Please draw the link between shoulder and elbow of a tabletop robot arm. Datum: the shoulder axis, x along the link, y across, z up.

At the shoulder a servo presents two 19.2 mm discs, facing outward at y = ±18.5, each with four M3 holes on a 14 mm circle. The one at −y drives and has a screw at its centre, the other turns freely. The servo's nose reaches 10.2 mm past the axis and is 24.7 mm wide; the link swings 200° round it. Keep within 15 mm behind the axis.

The link carries the elbow servo: axis across at x = 112.6, z = −28, tail up at z = 7, case 24.7 mm in x and 32 in y, with 1.5 mm ridges. M2 screws enter its sides at x = 102.4 and 122.9, z = 1 (−y side) and 4.8 (+y). Its two lead plugs go in at the +y side, from z = −12.1 down. The forearm folds flat beneath: stay above z = −16, or −13 behind x = 22. It also opens 10° past straight, and then rises to z = −12.7 at x = 130. A flat lead of three 1.4 mm wires runs along one side.

Either servo gives 2.9 N m. Indoors; 1,000 a year.

The two discs ask for a fork, and the upright elbow case for a crosswise seat at the other end. One beam, 142 mm long and 24 deep, joins them. At that depth its underside is at z = −12, clear of the forearm, folded or open, and by 0.1 mm of the plugs.

It is printed flat in PLA with the seat facing up, so the layers run lengthwise and bending doesn't peel them apart.

The fork is 65 mm wide with 14 mm cheeks, and each screw clamps 3 mm. At stall the driven side's four screws take 2.9 / (4 × 0.007) = 104 N each. Beyond the fork the beam narrows to 50 mm, with a 21 mm wide window before the seat.

The seat's floor is 5 mm thick. Small holes through it add printed walls that stiffen the infill. Notches at both ends let the side walls close on the case. A clip underneath, with a 2 mm mouth, takes the lead edgewise.

The model, in CadQuery:

```python
"""Upper arm."""

from math import cos, radians, sin, sqrt
import cadquery as cq

ELBOW_ALONG, ELBOW_ACROSS = 112.6, 28
SERVO_NOSE, SERVO_TAIL, SERVO_HALF, SERVO_FACE = 10.2, 35, 12.35, 16
RIDGE_HALF = 6.5
RIDGE_TOP = 17.5
MOUNT_ACROSS = 10.25
MOUNT_FRONT = 29
MOUNT_REAR = 32.8
HORN_D = 19.2
HORN_FACE = 18.5
HORN_CIRCLE = 14
HORN_HOLES = [(HORN_CIRCLE / 2 * cos(radians(a)), HORN_CIRCLE / 2 * sin(radians(a))) for a in (45, 135, 225, 315)]
PUSH = 0.1
PLAY = 0.15
GROOVE_PLAY = 0.3
LEAD_IN = 0.6
POCKET_HALF, POCKET_FACE, GROOVE_HALF, GROOVE_TOP = SERVO_HALF + PLAY, SERVO_FACE + PUSH, RIDGE_HALF + GROOVE_PLAY, RIDGE_TOP + GROOVE_PLAY
M3_CLEAR, M3_HEAD, M3_GRIP, KEY_HOLE = 3.2, 6, 3, 3.4
M2_CLEAR, M2_HEAD, M2_GRIP = 2.2, 4.2, 2
UPRIGHT_PIN_HOLE = 2.5  # small holes that stand upright on the printer; their printed walls stiffen the infill round them
THROUGH = 80
RIM_BORE, RIM_R, RIM_HIGH = HORN_D / 2 + PUSH, 11.8, 1.5
RIM = [(RIM_BORE, -2), (RIM_BORE, RIM_HIGH - 0.4), (RIM_BORE + 0.4, RIM_HIGH), (RIM_R - 0.8, RIM_HIGH), (RIM_R, RIM_HIGH - 0.8), (RIM_R, -2)]
LINK_RIM_ARC = 140
LINK_HALF, LINK_EDGE, LINK_BLEND, INNER_EDGE = 12, 4, 30, 2
CROTCH = [(17, HORN_FACE, 40), (32, 16.5, 20), (58, 0, 7)]
WINDOW_HALF, WINDOW_LAND = 10.5, 3
UPPER_END, UPPER_END_EDGE, UPPER_FORK_HALF, UPPER_WAIST_HALF, UPPER_TAPER = 130, 2, 32.5, 25, (42, 84)
UPPER_WINDOW, UPPER_NOTCH_HALF, UPPER_PIN_PITCH = 75, 7.7, (7, 8.2)
CLIP_AT, CLIP_LONG = (38.5, 23.5), 11
CLIP_HOOK = [(2.6, 0), (5.5, 0), (5.5, -3.4, 1), (1, -3.4), (1, -2.6), (2.6, -1.6)]
TAIL_SCREWS = [(face, back, way * MOUNT_ACROSS) for face, back in ((1, MOUNT_FRONT), (-1, MOUNT_REAR)) for way in (1, -1)]


def outline(corners):
    """A closed outline; a corner with a third number is rounded to that radius."""
    points = [c[:2] for c in corners]
    sketch = cq.Sketch().polygon(points + points[:1])
    for x, y, radius in [c for c in corners if len(c) == 3]:
        sketch = sketch.reset().vertices(cq.selectors.NearestToPointSelector((x, y, 0))).fillet(radius)
    return sketch.reset()


def mirrored(half):
    """The corners of a whole outline from those on its +y side."""
    return half + [(c[0], -c[1], *c[2:]) for c in reversed(half) if c[1]]


def prism(corners):
    """An upright prism that reaches past the part at both ends."""
    return cq.Workplane("XY").placeSketch(outline(corners)).extrude(THROUGH, both=True)


def across(y):
    """A workplane that faces -y, with z upwards."""
    return cq.Workplane("XZ", origin=(0, y, 0))


def teardrops(plane, places, d):
    """Circles pointed downwards, for holes that lie on the printer."""
    r = d / 2
    a = r / sqrt(2)
    for x, y in places:
        plane = plane.moveTo(x - a, y - a).threePointArc((x, y + r), (x + a, y - a)).lineTo(x, y - 2 * a).close()
    return plane


def cut_servo_pocket(body, floor):
    """The room for a case, with grooves for its ridges and a lead-in where it opens."""
    seat = cq.Workplane("XY", origin=(ELBOW_ALONG, 0, floor))
    deep = SERVO_TAIL + SERVO_NOSE
    lead_in = (
        cq.Workplane("XY", origin=(ELBOW_ALONG, 0, -LINK_HALF))
        .rect(2 * (POCKET_HALF + LEAD_IN), 2 * (POCKET_FACE + LEAD_IN))
        .workplane(offset=LEAD_IN)
        .rect(2 * POCKET_HALF, 2 * POCKET_FACE)
        .loft(ruled=True)
    )
    return (
        body.cut(seat.rect(2 * POCKET_HALF, 2 * POCKET_FACE).extrude(-deep))
        .cut(seat.rect(2 * GROOVE_HALF, 2 * GROOVE_TOP).extrude(-deep))
        .cut(lead_in)
    )


def cut_case_screws(body, screws):
    """Counterbored holes for the M2 screws that hold a case."""
    for face in (1, -1):
        places = [(ELBOW_ALONG + s[2], s[1] - ELBOW_ACROSS) for s in screws if s[0] == face]
        body = body.cut(across(-face * SERVO_FACE).pushPoints(places).circle(M2_CLEAR / 2).extrude(face * M2_GRIP))
        body = body.cut(teardrops(across(-face * (SERVO_FACE + M2_GRIP)), places, M2_HEAD).extrude(face * THROUGH))
    return body


def cut_horn_screws(body, deep):
    """Counterbored M3 holes on the horn's circle, and a sight hole over its centre screw, too small to let that screw out."""
    body = body.cut(teardrops(across(-HORN_FACE), [(0, 0)], KEY_HOLE).extrude(deep))
    for face in (1, -1):
        body = body.cut(across(-face * HORN_FACE).pushPoints(HORN_HOLES).circle(M3_CLEAR / 2).extrude(face * M3_GRIP))
        body = body.cut(teardrops(across(-face * (HORN_FACE + M3_GRIP)), HORN_HOLES, M3_HEAD).extrude(face * (deep - M3_GRIP)))
    return body


def add_horn_rims(body, arc):
    """A rim for each horn: the link slides on until the horns stop in them, centred under its screw holes."""
    for face in (1, -1):
        rim = (
            cq.Workplane("XY")
            .polyline([(r, face * (HORN_FACE - high)) for r, high in RIM])
            .close()
            .revolve(arc, (0, 0, 0), (0, 1, 0))
            .rotate((0, 0, 0), (0, 1, 0), -arc / 2)
        )
        body = body.union(rim)
    return body


def make_beam(end, plan, window):
    """A link's body: round about its axis, cut to its plan, forked, with a window before its servo and all long edges rounded."""
    beam = (
        cq.Workplane("XZ")
        .moveTo(0, LINK_HALF)
        .lineTo(end, LINK_HALF)
        .lineTo(end, -LINK_HALF)
        .lineTo(0, -LINK_HALF)
        .threePointArc((-LINK_HALF, 0), (0, LINK_HALF))
        .close()
        .extrude(THROUGH, both=True)
        .intersect(prism(plan))
        .edges("not(|Z or |Y)")
        .fillet(LINK_EDGE)
        .cut(prism(mirrored([(-THROUGH, HORN_FACE), *CROTCH])))
        .cut(prism(mirrored([(window[0], WINDOW_HALF, WINDOW_HALF - 1), (window[1], WINDOW_HALF, 2)])))
    )
    beam = (
        beam.edges("not |Z")
        .filter(lambda e: abs(e.Center().y) < HORN_FACE + 0.1 and e.Center().x < end - 1)
        .fillet(INNER_EDGE)
    )
    return add_horn_rims(beam, LINK_RIM_ARC)


plan = mirrored([(-THROUGH, UPPER_FORK_HALF), (UPPER_TAPER[0], UPPER_FORK_HALF, LINK_BLEND), (UPPER_TAPER[1], UPPER_WAIST_HALF, LINK_BLEND), (UPPER_END, UPPER_WAIST_HALF)])
floor = SERVO_TAIL - ELBOW_ACROSS
arm = make_beam(UPPER_END, plan, (UPPER_WINDOW, ELBOW_ALONG - POCKET_HALF - WINDOW_LAND))
arm = arm.faces(">X").edges().fillet(UPPER_END_EDGE)

# Crosswise seat of the elbow servo, notched at both ends so that its walls can close on the case
arm = cut_servo_pocket(arm, floor)
notch_start = UPPER_WINDOW + WINDOW_HALF
arm = arm.cut(
    cq.Workplane("XY", origin=((notch_start + UPPER_END) / 2, 0, floor))
    .rect(UPPER_END - notch_start, 2 * UPPER_NOTCH_HALF)
    .extrude(-THROUGH)
)
arm = arm.cut(
    cq.Workplane("XY", origin=(ELBOW_ALONG, 0, floor))
    .rarray(*UPPER_PIN_PITCH, 4, 4)
    .circle(UPRIGHT_PIN_HOLE / 2)
    .extrude(LINK_HALF)
)
arm = cut_case_screws(arm, TAIL_SCREWS)
arm = cut_horn_screws(arm, UPPER_FORK_HALF - HORN_FACE)
for way in (1, -1):  # cable clip
    hook = outline([(CLIP_AT[1] + way * c[0], c[1] - LINK_HALF, *c[2:]) for c in CLIP_HOOK])
    arm = arm.union(cq.Workplane("YZ", origin=(CLIP_AT[0], 0, 0)).placeSketch(hook).extrude(CLIP_LONG / 2, both=True))

result = arm
```
